- Rear half of the housing of a small tilting camera; the front half holds the lens.
- Datum: centre of the tilt axis; x along it, y to the rear, z up with the camera level.
- Front half: rim at y 0, 16.6 × 12.4 with R3.8 corners and a 1.05 wall, which has a rebate along its inner edge, 0.45 wide and 0.6 deep. It has half of each trunnion, and two ledges at (5.5, 1.5) and (-5.5, -1.5) in x and z, with catching faces at y -2.17.
- Camera module: 8 × 8, rear face at y -1, to be kept from moving back. Its ribbon, 6.8 wide, leaves upward at y 0.5.
- Bearings: 4.2 mm bores from x ±8.5 to ±11.7, each with an O-ring of 2.5 × 1 near its end.
- Each bore has a sector of R3.3 out to x ±9.8, which stops a 1.2 wide key at level (pointing back) and 60° higher.
- A fixed ribbon stands at y 8.5, and the camera must turn past it.
- 200,000 wanted yearly.

ABS suits a small shell with snaps, and the shape draws straight along the lens axis, so it is moulded without slides.

The shell is 5 mm deep with 1.05 mm walls. Its rear edges are rounded by 2 mm, so the corners swing at about 7.1 mm radius and clear the fixed ribbon by 1.4 mm.

Two hooks replace screws. Each is about 1.0 mm thick and 6.1 mm long and bends 0.45 mm, a strain of 1.5 × 1.0 × 0.45 / 6.1² = 1.8%. They sit half a turn apart, so they pull evenly. A 0.5 mm high lip locates the rim.

A 1.8 mm peg reaches to the module's rear face and keeps it in place. A notch in the top lets the ribbon out.

Half of each trunnion is moulded on: 4 mm as the journal, then 2.6 mm for the O-ring. The keys point back, so they lie whole on this half.

CAD program (CadQuery, mm):

```python
"""Camera back."""

import math
import cadquery as cq

CAM_WALL = 1.05
DRAFT = 0.7  # degrees
GAP = 0.1
CAM_W = 16.6
CAM_H = 12.4
CAM_R = 3.8
CAM_BACK = 5
TRUNNION_D = 4
TRUNNION_END = 11.5
KEY_R = 3.1
KEY_W = 1.2
KEY_END = 9.6
RING_SEAT_D = 2.6
RING_SEAT_X = 10.2
SENSOR_Y = (-3.6, -1)
LIP_W, LIP_H = 0.4, 0.5
HOOK_X, HOOK_Z, HOOK_Y, HOOK_BARB = (4.45, 5.5), (0.7, 2.3), -2.2, 0.45  # two hooks snap the back into the case
RIBBON_W = 6.8


def lean(height, degrees=DRAFT):
    return height * math.tan(math.radians(degrees))


def bar(x0, x1, z0, z1, root, tip):
    """A rib that is drawn along -y from root to tip, narrowing by its draft."""
    return (
        cq.Workplane("XZ", origin=((x0 + x1) / 2, root, (z0 + z1) / 2))
        .rect(x1 - x0, z1 - z0)
        .extrude(root - tip, taper=DRAFT)
    )


def camera_block(inset, y0, y1, draft=1.5):
    """A rounded oblong drawn from y0 to y1 along the camera's axis."""
    face = cq.Sketch().rect(CAM_H - 2 * inset, CAM_W - 2 * inset).vertices().fillet(CAM_R - inset)
    return cq.Workplane("ZX", origin=(0, y0, 0)).placeSketch(face).extrude(y1 - y0, taper=draft)


def trunnions():
    """Each half of the camera carries half of both trunnions."""
    x0 = CAM_W / 2 - 0.5
    journal = cq.Workplane("YZ", origin=(x0, 0, 0)).circle(TRUNNION_D / 2).extrude(RING_SEAT_X - x0)
    seat = cq.Workplane("YZ", origin=(RING_SEAT_X, 0, 0)).circle(RING_SEAT_D / 2).extrude(TRUNNION_END - RING_SEAT_X)
    half = cq.Workplane("XY").box(20, 5, 10, centered=(False, False, True))
    return journal.union(seat).intersect(half).mirror("YZ", union=True)


def tilt_stops():
    x0 = CAM_W / 2 - 0.5
    key = cq.Workplane("XY", origin=(x0, 1, 0)).box(KEY_END - x0, KEY_R - 1, KEY_W, centered=(False, False, True))
    return key.intersect(cq.Workplane("YZ").circle(KEY_R).extrude(12)).mirror("YZ", union=True)


def opposed(shape):
    """A feature of the camera together with its copy half a turn about the lens."""
    return shape.union(shape.rotate((0, 0, 0), (0, 1, 0), 180))


def hook_windows(face, catch):
    """Cuts from catch to face that leave the hooks' catching faces open to the back, so that they need no slides."""
    x = HOOK_X[1] - 0.05
    grow = lean(face - catch)
    return opposed(bar(x - grow, x + 1 + grow, HOOK_Z[0] - 0.1 - grow, HOOK_Z[1] + 0.1 + grow, face, catch))


def ribbon_notch():
    return cq.Workplane("XY", origin=(0, -3, 0)).box(RIBBON_W + 0.6, 4, CAM_H, centered=(True, False, False))


def camera_room(inset=CAM_WALL):
    return camera_block(inset, 0, CAM_BACK - inset).faces(">Y").edges().fillet(2 - inset)


back = (
    camera_block(0, 0, CAM_BACK)
    .faces(">Y")
    .edges()
    .fillet(2)
    .union(trunnions())
    .union(tilt_stops())
    .union(camera_block(CAM_WALL - LIP_W, 0, -LIP_H, draft=0))  # a lip that locates it in the case
    .cut(camera_room())
    .cut(camera_block(CAM_WALL, 0, -1, draft=0))
    .cut(ribbon_notch())
)

# A peg that keeps the camera module from moving back
peg = (
    cq.Workplane("XZ", origin=(0, CAM_BACK - 0.5, -1.5))
    .circle(1.8 / 2)
    .extrude(CAM_BACK - 0.5 - SENSOR_Y[1], taper=DRAFT)
)
back = back.union(peg)

# Two snap hooks
(x0, x1), tip = HOOK_X, HOOK_X[1] + HOOK_BARB
side = [(x0 - 1, CAM_BACK), (x0 - 1, HOOK_Y - 1.2), (x1 - 0.15, HOOK_Y - 1.2), (tip, HOOK_Y - 0.2), (tip, CAM_BACK)]
hook = bar(x0 - GAP, tip + GAP, *HOOK_Z, CAM_BACK - 0.5, HOOK_Y - 1.2).intersect(
    cq.Workplane("XY").polyline(side).close().extrude(CAM_H)
)
back = back.union(opposed(hook)).cut(hook_windows(CAM_BACK + 1, HOOK_Y))

result = back
```
